A terminal box stands on a motor's flat top, and this part keeps oil and water out of the joint to IP65.

Measure from the connector's axis, forward positive. The box's foot has a recess 1.55 mm deep and 39.8 wide, from -20.9 to 29.4, with 3.2 mm corners. A metal rim round it bears on the motor, so the depth is fixed. The box's inside is open 25 mm wide from -18.4 to 26.9, widening to 34.8 between -12.5 and 12.5.

Four M3 screws pass at ±15.9 both ways, and two 3 mm pins at 23.5, ±16.5 across. Keep clear the lead window (22 wide, -18 to -8) and an earth lug near 21, 7 off centre.

The joint reaches about 95 °C and is seldom opened. Make 12,000 a year.

The recess fixes the squeezed height, so the free choice is thickness. I take 2 mm nitrile sheet: pressed to 1.55 it is squeezed by 22%, enough to follow the recess's milled floor and the motor's extruded top. Nitrile stands the oil, though 95 °C is near its long-term limit, so a new one goes in whenever the box is opened.

Rubber changes shape, not volume. The outline is therefore 0.1 mm inside the recess all round, and the open middle gives the rest somewhere to go. Along the sides the strip is 2.4 mm wide; at the corners it widens round the screws and pins, which pass through 3.4 mm holes.

The opening is 24 mm wide at its narrow ends, so it clears the 22 mm lead window. A steel-rule die cuts the flat shape in one stroke, with no mould to buy.

The part in CadQuery (millimetres):

```python
"""Box gasket."""

import cadquery as cq

FILLET = 1.5
CLEAR = {2: 2.2, 3: 3.4, 4: 4.5}
BOX_WALL = 3.6
BOX_ROWS = ((42, 30.5, 22), (41.5, 29.2, 21.6), (41, 25.5, 21.2))  # foot, middle, top: width, length before and behind the receptacle
BOX_BOSS = 3.4
BOX_RIM = 1.1
BOX_RIM_R = 3.2
GASKET_T = 2
BOX_PINS = ((16.5, 23.5), (-16.5, 23.5))
POWER = dict(holes=31.8)  # MS3102A22-23P, 1 3/8-18 UNEF


def box_section(row, inset, radius, thick):
    wide, before, behind = row
    return (
        cq.Workplane("XY")
        .center(0, (before - behind) / 2)
        .rect(wide - 2 * inset, before + behind - 2 * inset)
        .extrude(thick)
        .edges("|Z")
        .fillet(radius)
    )


def box_room(row, boss, thick):
    """The room in the power box, between the bosses of its four screws."""
    wide = row[0]
    side, inner = wide / 2 - BOX_WALL, POWER["holes"] / 2 - boss
    across = cq.Workplane("XY").rect(2 * side, 2 * inner).extrude(thick).edges("|Z").fillet(FILLET)
    along = (
        cq.Workplane("XY")
        .center(0, (row[1] - row[2]) / 2)
        .rect(2 * inner, row[1] + row[2] - 2 * BOX_WALL)
        .extrude(thick)
        .edges("|Z")
        .fillet(FILLET)
    )
    reach = inner + 0.5
    return (
        across.union(along)
        .edges("|Z")
        .edges(cq.selectors.BoxSelector((-reach, -reach, -1), (reach, reach, thick + 1)))
        .fillet(3)
    )


gasket = (
    box_section(BOX_ROWS[0], BOX_RIM + 0.1, BOX_RIM_R, GASKET_T)
    .cut(box_room(BOX_ROWS[0], BOX_BOSS + 0.5, GASKET_T))
    .faces(">Z")
    .workplane(origin=(0, 0, GASKET_T))
    .rarray(POWER["holes"], POWER["holes"], 2, 2)
    .hole(CLEAR[3])
    .pushPoints(BOX_PINS)
    .hole(CLEAR[3])
)

result = gasket
```
